Please design the compound gear that drives a micro servo's output wheel. It turns greased on a fixed 1.185 mm pin, between the gear below, whose top is our datum z = 0, and a boss at z 4.05 mm. Its driver has 8 teeth with shift +0.5, lies 6.45 mm away and spans z −0.2 to 1.55. The output wheel has 36 teeth with shift −0.5, lies 7.2 mm away and spans z 1.75 to 3.95. Under that wheel, the output shaft is 3.2 mm across. All teeth are module 0.3 with a 20° pressure angle. At stall the gear passes 0.113 N m, in both directions, and users do jam it. Volume: 200,000 a year.

From the centres, the wheel has 35 teeth and the pinion 12. The pinion is the hard-worked end: 0.113 N m / 1.8 mm = 63 N of tangential force at its teeth. Over the output wheel's 2.2 mm face, with a form factor of 0.35, that is about 270 MPa in bending, which hardened 42CrMo4 carries easily.

The pinion rises straight from the wheel, so a hob would have no run-out. I have both metal injection moulded in one piece, the bore reamed to 1.2 mm, then hardened.

The pinion is 2.5 mm long and spans the output wheel. The wheel is 1.4 mm wide and nominally ends 0.3 mm below the output wheel; at 10.8 mm across it passes the output shaft with 0.2 mm to spare. Together they fill 3.9 of the 4.05 mm.

A ring groove 1.5 mm wide runs into the wheel's upper face, round the pinion, to half its thickness, so the section shrinks more evenly in sintering.

CAD program (build123d, mm):

```python
"""Third gear. Its underside is at z = 0 here, nominally 0.05 mm above the brief's datum, the top of the gear below."""

from math import acos, asin, cos, pi, radians, sin, tan
from typing import NamedTuple
from build123d import *

DRAFT = 0.5


class Gear(NamedTuple):
    module: float
    teeth: int
    shift: float
    width: float
    topping: float = 0  # taken off the tip diameter, so that the teeth keep a land
    pressure_angle: float = 20

    @property
    def tip_d(self):
        return self.module * (self.teeth + 2 + 2 * self.shift) - self.topping

    @property
    def root_d(self):
        return self.module * (self.teeth - 2.5 + 2 * self.shift)


MODULE = 0.3
SHIFT = 0.5
ROOT_RADIUS = 0.3
WHEEL_3 = Gear(MODULE, 35, -SHIFT, 1.4)
PINION_3 = Gear(MODULE, 12, SHIFT, 2.5)
BACKLASH = 0.015
GROOVE_D, GROOVE_W, GROOVE_DRAFT = 6.7, 1.5, 3  # a ring groove cores the wheel to half its width
EDGE = 0.1  # small chamfers and margins
MIDDLE_PIN_D = 1.2


def level(z):
    return Plane.XY.offset(z)


def under(z):
    """A sketch plane that looks down."""
    return Plane((0, 0, z), x_dir=(1, 0, 0), z_dir=(0, 0, -1))


def drafted(sketch, height, angle=DRAFT):
    """Prisms on the sketch's plane whose sides lean inward by the angle."""
    prisms = []
    for outline in sketch.faces():
        plane = Plane(outline)
        with BuildPart() as prism:
            extrude(outline, amount=height)
            draft([face for face in prism.faces() if abs(face.normal_at().dot(plane.z_dir)) < 0.5], plane, angle)
        prisms.append(prism.part)
    return prisms


def toothed(gear, gap_first=False):
    """The gear's section, as a sketch; a tooth lies on +x, or else a gap."""
    alpha = radians(gear.pressure_angle)
    pitch_r, root_r, tip_r = gear.module * gear.teeth / 2, gear.root_d / 2, gear.tip_d / 2
    base_r = pitch_r * cos(alpha)
    thickness = gear.module * (pi / 2 + 2 * gear.shift * tan(alpha)) - BACKLASH
    foot_r = max(root_r, base_r)
    blend = ROOT_RADIUS * gear.module if foot_r > root_r else 0
    spread = asin(blend / (root_r + blend))
    blend_r = (root_r + blend) * cos(spread)

    def flank(r, tooth, side, beyond=0):
        roll = acos(min(base_r / r, 1))
        half = thickness / (2 * pitch_r) + tan(alpha) - alpha - tan(roll) + roll + beyond
        angle = 2 * pi * (tooth + gap_first / 2) / gear.teeth + side * half
        return r * cos(angle), r * sin(angle)

    with BuildSketch() as section:
        with BuildLine() as outline:
            with BuildLine(mode=Mode.PRIVATE) as tooth:
                for side in (-1, 1):
                    Spline(*[flank(foot_r + (tip_r - foot_r) * (k / 5) ** 1.5, 0, side) for k in range(6)])
                    if blend:
                        Line(flank(blend_r, 0, side), flank(foot_r, 0, side))
                        RadiusArc(flank(root_r, 0, side, spread), flank(blend_r, 0, side), -side * blend)
                RadiusArc(flank(tip_r, 0, -1), flank(tip_r, 0, 1), -tip_r)
                RadiusArc(flank(root_r, 0, 1, spread), flank(root_r, 1, -1, spread), -root_r)
            add([edge.rotate(Axis.Z, 360 * k / gear.teeth) for k in range(gear.teeth) for edge in tooth.edges()])
        make_face()
    return section.sketch


def turned(*profile):
    """A turned blank from (diameter, z) corners."""
    with BuildPart() as blank:
        with BuildSketch(Plane.XZ):
            Polygon(*[(d / 2, z) for d, z in profile], align=None)
        revolve(axis=Axis.Z)
    return blank.part


def bore(d, foot, top):
    """The room of a gear's bore, with a lead-in at its foot."""
    return turned((0, foot), (d + 2 * EDGE, foot), (d, foot + EDGE), (d, top), (0, top))


def groove_ring():
    with BuildSketch() as ring:
        Circle((GROOVE_D + GROOVE_W) / 2)
        Circle((GROOVE_D - GROOVE_W) / 2, mode=Mode.SUBTRACT)
    return ring.sketch


stock = 0

with BuildPart() as gear:
    extrude(toothed(WHEEL_3), amount=WHEEL_3.width)
    add(drafted(under(WHEEL_3.width) * groove_ring(), WHEEL_3.width / 2, GROOVE_DRAFT), mode=Mode.SUBTRACT)
    extrude(level(WHEEL_3.width) * toothed(PINION_3, gap_first=True), amount=PINION_3.width)
    add(bore(MIDDLE_PIN_D - 2 * stock, 0, WHEEL_3.width + PINION_3.width), mode=Mode.SUBTRACT)

result = gear.part
```
